Design the front half of the piston for a 25 mm bore air cylinder, 10,000 a year. Its rear face is z = 0, where a nut clamps it with about 4,200 N against the shoulder of a 10 mm rod. The rod's 6 mm stud passes through.

It carries these parts:

- a guide ring at z = 0, 16.05 mm inside, 24.8 mm outside, 1.5 mm thick; a ring magnet on the nut, 20 mm outside and 14 mm inside, holds it from behind with 0.1 mm of play
- next to it a two-lip seal, 25 × 18 × 2.5 mm
- a 6 × 1 O-ring that seals the stud at the rear
- on the front, a soft ring buffer, 20.4 mm outside and 3 mm thick, with a 1 mm thick inner lip of 10.8 mm bore

At the end of the stroke the buffer lands in a cap recess, 21.6 mm in diameter and 3 mm deep. It may squash by about 0.7 mm before any metal meets. Pressure reaches 10 bar, and stopping about 3,500 N.

Everything here is round and hidden, so the piston is turned from 6061-T6 bar, with no tool to pay for, and anodised. Seal groove, ring seat and stud hole are cut in one chucking.

The guide ring's 16 mm seat is open at the rear. The seal slides on first, and the ring then forms the rear wall of its 18 mm groove. The front flange is 24.4 mm across, less than the guide ring, so the ring meets the bore first.

A raised face, 20.8 mm across and 0.8 mm high, carries the buffer into the recess. The flange therefore stops 0.8 mm short of the cap, just over the allowed squash. An 11 mm hub with a 12 mm bead holds the buffer's lip. It stands 1.9 mm high and stays off the recess floor.

The hole is reamed to 6.05 mm, and a 1.4 mm chamfer at the rear is the O-ring's gland.

The model, in build123d:

```python
"""Piston."""

from build123d import *

EDGE_BREAK = 0.2
LEAD_IN = 0.3
PISTON_D = 24.4  # its metal never touches the bore
PISTON_FLANGE_T = 0.8
PISTON_FACE_D = 20.8  # carries a buffer into a cap's recess
PISTON_HOLE_D = 6.05  # reamed, on the stud's plain shank
PISTON_GROOVE_D, PISTON_GROOVE_W = 18, 2.5  # the catalogue groove of the piston seal
STUD_GLAND = 1.4  # triangular gland of the O-ring on the stud
GUIDE_RING_SEAT_D, GUIDE_RING_T = 16, 1.5
BUFFER_ROOM = 0.8  # from the flange to the cap's face round the recess, as the buffer lands; 0.3 J with 10 bar and the payload behind it squash a buffer by 0.7
HUB_D, HUB_GROOVE_W = 11, 1.1
HUB_BEAD_D, HUB_BEAD_T = 12, 0.8
PISTON_RIM_L = GUIDE_RING_T + PISTON_GROOVE_W + PISTON_FLANGE_T
PISTON_FACE = PISTON_RIM_L + BUFFER_ROOM
HUB_L = HUB_GROOVE_W + HUB_BEAD_T
PISTON_L = PISTON_FACE + HUB_L
ON_BASE = (Align.CENTER, Align.CENTER, Align.MIN)
UNDER_TOP = (Align.CENTER, Align.CENTER, Align.MAX)


def rims(builder, d, *heights):
    """The round edges of a diameter at these heights."""
    circles = builder.edges().filter_by(GeomType.CIRCLE)
    return [e for e in circles if abs(2 * e.radius - d) < 1e-3 and any(abs(e.arc_center.Z - z) < 1e-3 for z in heights)]


def hub():
    # Holds a buffer by its lip, behind a bead; it stands on the face that carries the buffer
    with BuildPart(mode=Mode.PRIVATE) as boss:
        Cylinder(HUB_D / 2, HUB_GROOVE_W, align=ON_BASE)
        with Locations((0, 0, HUB_GROOVE_W)):
            Cylinder(HUB_BEAD_D / 2, HUB_BEAD_T, align=ON_BASE)
        chamfer(rims(boss, HUB_BEAD_D, HUB_L), LEAD_IN)
    return boss.part


# The nut bears at z = 0; above it lie the guide ring's seat, the seal's groove, the flange and the front buffer's hub
with BuildPart() as piston:
    Cylinder(GUIDE_RING_SEAT_D / 2, GUIDE_RING_T, align=ON_BASE)
    with Locations((0, 0, GUIDE_RING_T)):
        Cylinder(PISTON_GROOVE_D / 2, PISTON_GROOVE_W, align=ON_BASE)
    with Locations((0, 0, PISTON_RIM_L)):
        Cylinder(PISTON_D / 2, PISTON_FLANGE_T, align=UNDER_TOP)
        Cylinder(PISTON_FACE_D / 2, BUFFER_ROOM, align=ON_BASE)
    with Locations((0, 0, PISTON_FACE)):
        add(hub())
    Hole(PISTON_HOLE_D / 2)
    chamfer(rims(piston, PISTON_HOLE_D, 0), STUD_GLAND)
    chamfer(rims(piston, GUIDE_RING_SEAT_D, 0) + rims(piston, PISTON_GROOVE_D, GUIDE_RING_T), LEAD_IN)
    chamfer(rims(piston, PISTON_HOLE_D, PISTON_L) + rims(piston, PISTON_D, PISTON_RIM_L, PISTON_RIM_L - PISTON_FLANGE_T), EDGE_BREAK)

result = piston.part
```
